In a servo's gear train this wheel takes the drive from a small pinion and passes it to a larger-toothed one fixed on its own axis.

- Driving pinion: 12 teeth, module 0.3, 20 degrees, profile shift +0.4, 2.7 mm face, centre distance 9.3 mm. The wheel has 50 teeth.
- Driven pinion: it offers a stub 1.95 mm long above a shoulder. The stub has 11 teeth, module 0.5, shift +0.44, turned down to 5.8 mm across, with a 4.69 mm root circle.
- Torque at stall: 0.71 N m, either way.
- At least 0.1 mm of the stub must stand clear above the wheel.
- The output shaft, 6.7 mm across, stands 11.25 mm from the axis and must not be touched.
- Greased; 200,000 a year.

At stall the teeth carry 0.71 / 0.0075 = 95 N. The stub leaves room for a wheel 1.8 mm thick, so root stress is about 95 / (1.8 x 0.3) x 3.6 = 630 MPa, with 3.6 for tooth form and notch. Brass would yield, so the wheel is case-hardening steel, hobbed and then hardened.

The centre distance is the standard one for 12 and 50 teeth, so the pinion's +0.4 shift is answered by -0.4 here. That makes the wheel 15.36 mm across and leaves 0.22 mm to the output shaft.

The hole is broached to the stub's own tooth form, 0.01 mm tighter. Its teeth carry the torque, and the light press only keeps the two together. A 120 degree mouth on one face leads the stub in and clears the corner at its shoulder. With 1.8 mm of wheel on a 1.95 mm stub, 0.15 mm stands out.

CAD program (CadQuery, mm):

```python
"""Third wheel, drawn upside down: the stub enters through the mouth at z = 1.8, and its end stands out below z = 0."""

import math
import cadquery as cq


class Gear:
    def __init__(self, module, teeth, shift, backlash, topping=0):
        self.module = module
        self.teeth = teeth
        self.shift = shift
        self.backlash = backlash
        self.topping = topping  # modules turned off the tips, for a wider land


PRESSURE_ANGLE = 20
THIRD_WHEEL = Gear(0.3, 50, -0.4, 0.012)
THIRD_PINION = Gear(0.5, 11, 0.44, 0.012, 0.05)


def tip_d(gear):
    return gear.module * (gear.teeth + 2 * (1 + gear.shift - gear.topping))


def root_d(gear):
    return gear.module * (gear.teeth - 2 * (1.25 - gear.shift))


PIN_D = 2
PRESS = 0.01
EDGE = 0.15  # broken edge of the small turned pieces
THIRD_FACE = 1.8
THIRD_STUB = 5.8
STUB_MOUTH_ANGLE = 120  # leads a stub into its wheel


def gear_outline(gear, tight=0):
    """Involute teeth, the first one on +X; for a hole that is pressed on them, teeth and root circle are smaller by `tight`."""
    module, teeth = gear.module, gear.teeth
    angle, pitch_r = math.radians(PRESSURE_ANGLE), module * teeth / 2
    base_r, tip_r, root_r = pitch_r * math.cos(angle), tip_d(gear) / 2, (root_d(gear) - tight) / 2
    foot_r = max(base_r, root_r)
    thickness = module * (math.pi / 2 + 2 * gear.shift * math.tan(angle)) - gear.backlash - tight

    def polar(radius, turn):
        return radius * math.cos(turn), radius * math.sin(turn)

    def flank(radius, side, tooth):
        roll = math.acos(base_r / max(radius, base_r))
        half = thickness / (2 * pitch_r) + (math.tan(angle) - angle) - (math.tan(roll) - roll)
        return polar(radius, 2 * math.pi * tooth / teeth + side * half)

    arcs = 2 if root_r < base_r else 1  # a flank that starts on the base circle bends sharply there
    radii = [foot_r + (tip_r - foot_r) * (k / (2 * arcs)) ** arcs for k in range(2 * arcs + 1)]
    outline = cq.Workplane("XY").moveTo(*flank(root_r, -1, 0))
    for tooth in range(teeth):
        if root_r < foot_r:
            outline = outline.lineTo(*flank(foot_r, -1, tooth))
        for k in range(arcs):
            outline = outline.threePointArc(flank(radii[2 * k + 1], -1, tooth), flank(radii[2 * k + 2], -1, tooth))
        crest = polar(tip_r, 2 * math.pi * tooth / teeth)
        outline = outline.threePointArc(crest, flank(tip_r, 1, tooth))
        for k in reversed(range(arcs)):
            outline = outline.threePointArc(flank(radii[2 * k + 1], 1, tooth), flank(radii[2 * k], 1, tooth))
        if root_r < foot_r:
            outline = outline.lineTo(*flank(root_r, 1, tooth))
        gap = polar(root_r, 2 * math.pi * (tooth + 0.5) / teeth)
        outline = outline.threePointArc(gap, flank(root_r, -1, tooth + 1))
    return outline.close()


def stub_seat(gear, stub_d, depth):
    """The broached hole that takes a pinion's stub. The teeth carry the torque, so the press is light and spares the pinion's bore."""
    bore = cq.Workplane("XY").circle((stub_d - PRESS) / 2).extrude(-depth)
    return bore.intersect(gear_outline(gear, PRESS).extrude(-depth))


def stub_hole(gear, stub_d, depth):
    """That hole from z = 0 down, with a lead-in that also clears the corner at the stub's foot."""
    mouth_r = stub_d / 2 + EDGE
    mouth_depth = (mouth_r - PIN_D / 2) / math.tan(math.radians(STUB_MOUTH_ANGLE / 2))
    mouth = (
        cq.Workplane("XZ")
        .polyline([(0, 0), (mouth_r, 0), (PIN_D / 2, -mouth_depth), (0, -mouth_depth)])
        .close()
        .revolve(360, (0, 0, 0), (0, 1, 0))
    )
    return stub_seat(gear, stub_d, depth).union(mouth)


gear = THIRD_WHEEL
face = THIRD_FACE
pinion_gear = THIRD_PINION
stub_d = THIRD_STUB

result = (
    gear_outline(gear)
    .extrude(face)
    .cut(stub_hole(pinion_gear, stub_d, face).translate((0, 0, face)))
)
```
